Background: a floor-cleaning robot carries a spinning laser scanner on its top. This part shields the scanner from furniture and must hide as little of its view as possible. Heights are from the floor; radii are from the scanner's axis.

- Scanner head: 62 mm across, top at 96 mm, turning at 300 rpm
- Scan plane at 87 mm; the lens opening runs from 83 to 91 mm
- The laser beam leaves the head 13 mm to one side of the axis
- Scanner base: four ears with top faces at 73 mm and 3.3 mm screw holes on a 41 mm radius, at 0, 90, 180 and 270°
- The robot's top plate surrounds the cover with a 71.5 mm hole, up to 83 mm
- A decorative disc, 65 mm across and 0.5 mm thick, lies flush in the top
- Highest point allowed: 110 mm
- Knocks from furniture edges, with a 4.5 kg robot moving at 0.3 m/s
- 30,000 a year

The scanner needs a roof on as few and as thin supports as will stand a knock. I use a roof with a short skirt on four posts, one above each ear.

The skirt ends at 91 mm, level with the top of the lens. Each post is about 3 mm wide. The beam runs 13 mm beside the axis and crosses the post aslant, so each hides some 7°, and about 28° of the circle is lost. The posts stay outside a radius of 31.7 mm, which leaves 0.7 mm to the spinning head, and the ceiling at 97.5 mm clears it by 1.5 mm. On the outside they pass the top plate's hole with about 0.6 mm to spare.

Below the plate, 3 mm thick feet reach out to the ears, so the screws are out of sight. A recess 65.2 mm across and 0.5 mm deep takes the disc.

Moulded ABS, painted, makes it in one piece. The core comes up between the posts, which narrow toward their feet for draft. Their strength in a knock is to be tested. Feet 2 mm thick throughout would break before the posts: between post and screw each is only 2.2 mm wide, which would give it a third of the post's bending strength (section modulus 1.5 against 4.3 mm³). So this neck is 4 mm high, from the post out to a radius of 38 mm, just short of the screw's head; with its draft that gives 5.7 mm³. The rest of the foot, round the screw, is 3 mm thick: where the raised neck ends it is 4.7 mm wide, which at 2 mm would give only 3.1 mm³, still less than the post, and at 3 mm gives 7 mm³. The screw's head ends at 78.4 mm, 1.1 mm below the top plate.

The part in CadQuery (millimetres):

```python
"""Turret cover."""

import cadquery as cq

WALL = 2
DRAFT = 0.55
CLEAR = 3.3
HEIGHT = 100
TURRET_D = 70
BAND_Z = 91
CAP_D = 65
CAP_T = 0.5
LASER_Z = 71
LASER_PCD = 82
FOOT_T = 3
NECK_H = 4
NECK_R = 38

r, foot = TURRET_D / 2, LASER_Z + WALL

cover = (
    cq.Workplane("YZ")
    .polyline([
        (0, HEIGHT - CAP_T),
        (CAP_D / 2 + 0.1, HEIGHT - CAP_T),
        (CAP_D / 2 + 0.1, HEIGHT),
        (r - 0.2, HEIGHT),
        (r, BAND_Z),
        (r - 2.2, BAND_Z),
        (r - 2.4, HEIGHT - 2.5),
        (0, HEIGHT - 2.5),
    ])
    .close()
    .revolve(360, (0, 0, 0), (0, 1, 0))
)
cover = cover.edges(">Z").edges(cq.selectors.RadiusNthSelector(-1)).fillet(1.6)
cover = cover.edges(cq.selectors.NearestToPointSelector((0, 0, HEIGHT - 2.5))).fillet(1)

blades = (
    cq.Workplane("XY", origin=(0, 0, HEIGHT - 2))
    .polarArray(r - 1, 0, 360, 4)
    .rect(6, 3)
    .extrude(foot - (HEIGHT - 2), taper=DRAFT)
)
legs = (
    cq.Workplane("YZ")
    .polyline([
        (r - 3, foot),
        (r + 0.2, foot),
        (r, BAND_Z),
        (r - 1, BAND_Z + 1),
        (r - 1, HEIGHT - 2),
        (r - 3.25, HEIGHT - 2),
    ])
    .close()
    .revolve(360, (0, 0, 0), (0, 1, 0))
    .intersect(blades)
)

# raised necks, which end short of the screws' heads
necks = (
    cq.Workplane("XY", origin=(0, 0, foot))
    .polarArray((r - 1.5 + NECK_R) / 2, 0, 360, 4)
    .rect(NECK_R - (r - 1.5), 2.2)
    .extrude(NECK_H, taper=DRAFT)
)
feet = (
    cq.Workplane("XY", origin=(0, 0, foot))
    .polarArray(LASER_PCD / 2, 0, 360, 4)
    .circle(7.6 / 2)
    .extrude(FOOT_T)
)
screws = (
    cq.Workplane("XY", origin=(0, 0, foot))
    .polarArray(LASER_PCD / 2, 0, 360, 4)
    .circle(CLEAR / 2)
    .extrude(FOOT_T)
)

result = cover.union(legs).union(necks).union(feet).cut(screws)
```
